- Takes one of the two rear bolts that join a pole-mounted switch of 185 kg to its hanger.
- It stands on the tank's rim: stainless steel 304, 4 mm thick, with an upright face 20 mm high. Behind it lies the wall of the gas tank, which must not be pierced.
- Datum: the rim's top edge and the tank's centre plane. The bolt's axis is 11 mm below the edge, 57 mm to one side of the plane and square to the face.
- The hanger's leg, 5 mm thick, bears on the boss 20 mm out from the rim. An M12 × 20 bolt with a 2.5 mm washer holds it.
- Load across the axis, at the leg: 325 N of weight, plus a lineman's 520 N pull 315 mm to the side, on bolts 114 mm apart: 325 + 520 × 315/114 ≈ 1.8 kN.
- Outdoors, −30 to +55 °C.
- 4,000 a year.

The boss has to hold a bolt 20 mm off a gas tank without opening the tank. I part it off 20 mm bright bar in stainless steel 304, the rim's own metal, and weld it on.

- **Thread:** the bolt reaches 20 − 5 − 2.5 = 12.5 mm into the boss. An M12 thread 16 mm deep leaves 3.5 mm to spare, so the bolt clamps the leg before it runs out of thread. It is tapped after welding, so that heat and spatter can't spoil it.
- **Bore:** the 10.3 mm tapping hole runs through the boss and ends at the rim, which stays whole.
- **Diameter:** the load acts at the middle of the leg, 22.5 mm from the rim and 19.5 mm from where the full 20 mm begins, above the foot's chamfer. The bending stress in the boss there is 1,800 N × 19.5 mm / 730 mm³ ≈ 48 MPa, about a quarter of the yield strength.
- **Weld:** a plain 20 mm foot leaves no room for it. It reaches from 1 to 21 mm below the rim's top edge, so it leaves 1 mm of rim above and hangs 1 mm over the lower edge, just where the bending is greatest. So the foot has a 3 mm × 45° chamfer all round, which is filled with weld. It stands 4 to 18 mm below the edge, with 2 mm of rim left for the weld underneath. The chamfer thins the wall round the tapping hole to 1.85 mm at the rim, but the weld backs it there, and the thread ends 1 mm short of the chamfer. Even a ring of weld only 2 mm wide, 14 mm inside and 18 mm outside, carries the load at 1,800 N × 22.5 mm / 363 mm³ ≈ 112 MPa, about half the yield strength.

The model, in CadQuery:

```python
"""Rear hanger boss. The origin is on the bolt's axis at the rim's face; z points away from the tank, toward the hanger's leg."""

import cadquery as cq

PITCH = {3: 0.5, 4: 0.7, 5: 0.8, 6: 1, 8: 1.25, 10: 1.5, 12: 1.75}  # ISO 261 coarse
BOSS_THREAD = {8: 13, 12: 16}  # depths, tapped after welding
HANGER_BOSS_D = 20
REAR_BOSS_L = 20
WELD_CHAMFER = 3  # round the foot, filled with weld; a plain foot would overhang the rim


def tap_drill(d, pitch=None):
    return round(d - (pitch or PITCH[d]) + 0.01, 1)


outside = HANGER_BOSS_D
d = 12
length = REAR_BOSS_L

boss = (
    cq.Workplane("XY")
    .circle(outside / 2)
    .extrude(length)
    .faces("<Z")
    .chamfer(WELD_CHAMFER)
    .faces(">Z")
    .workplane()
    .cboreHole(tap_drill(d), d, BOSS_THREAD[d])
)

result = boss
```
